- Closes one side of a rover's body and lets the crew see the electronics.
- Opening in the aluminium frame: 266.9 mm wide, 145 mm high.
- Behind each corner is a bracket with an M4 thread, 9 mm in from both edges. Its face lies 3 mm behind the frame's outer face.
- A 44 mm axle tube passes through the opening, centred in its width and 122 mm above its lower edge. The tube is lowered in from above with the window already in place.
- A 75 mm wide metal plate is then screwed flat against the frame, over the tube's place.
- No load but handling and gravel. Outdoors, with temperature swings of 30 degrees.
- Four a year.

Seeing in and closing the bay both point to a clear sheet, and acrylic cuts cleanly to any outline. At 3 mm it lies flush with the frame, so the metal plate can sit flat across it. Cast sheet sold as 3 mm may be up to 0.7 mm thicker. The pane is held only at its corners, so the plate's screws then push its middle in by that much, which takes 50 N at most, and the plate still sits on the frame. Over the 87 mm from the corner screws to the plate's edge this bends the acrylic with at most 3 x 3200 MPa x 3.7 mm x 0.7 mm / (87 mm)² = 3.3 MPa, which it bears for years.

Because the tube comes from above, a round hole would not do. I cut a notch 48 mm wide that is open at the top edge and leaves 2 mm round the tube. The metal plate covers it afterwards.

The pane is 1 mm smaller than its opening both ways. Over 30 degrees acrylic grows about 0.4 mm more than aluminium along this length, and the 0.5 mm gap at each edge takes that. The corner holes are 5 mm for M4 screws for the same reason. The notch's inner corners have a 5 mm radius, since acrylic cracks from sharp ones. The edge gap is not sealed against fine dust.

The model, in FreeCAD:

```python
"""Side window. The origin is the middle of the opening, on the pane's inner face, with y up.

PIVOT_Z (the tube's axis) and FRAME_Z (the frame's underside) are heights above the ground.
"""

from math import radians, tan
import FreeCAD as App
import Part
from FreeCAD import Vector

PIVOT_Z = 392
AXLE_TUBE_D = 43
PROFILE = 20
BODY_HALF = 145
FRAME_Z = 250
FRAME_H = 185
PANE_T = 3
POST_FACE = PROFILE * tan(radians(30))
SIDE_RAIL = 2 * (BODY_HALF - POST_FACE)
BAY_H = FRAME_H - 2 * PROFILE
PANE_SCREW = 9


def corners(x, y):
    return [(a * x, b * y) for a in (-1, 1) for b in (-1, 1)]


def rounded_plate(width, height, radius, y=0):
    """Plate of the pane's thickness with rounded corners, centred on (0, y)."""
    plate = Part.makeBox(width, height, PANE_T, Vector(-width / 2, y - height / 2, 0))
    upright = [e for e in plate.Edges if abs(e.CenterOfMass.z - PANE_T / 2) < 0.01]
    return plate.makeFillet(radius, upright)


def pane_screws(width, height):
    return corners(width / 2 - PANE_SCREW, height / 2 - PANE_SCREW)


window = rounded_plate(SIDE_RAIL - 1, BAY_H - 1, 1.5)
notch = rounded_plate(AXLE_TUBE_D + 5, AXLE_TUBE_D + 35, 5, PIVOT_Z - FRAME_Z - FRAME_H / 2 + 15)  # behind the side plate
holes = [Part.makeCylinder(5 / 2, PANE_T, Vector(x, y, 0)) for x, y in pane_screws(SIDE_RAIL, BAY_H)]
window = window.cut([notch] + holes)

result = window
Part.show(result)
```
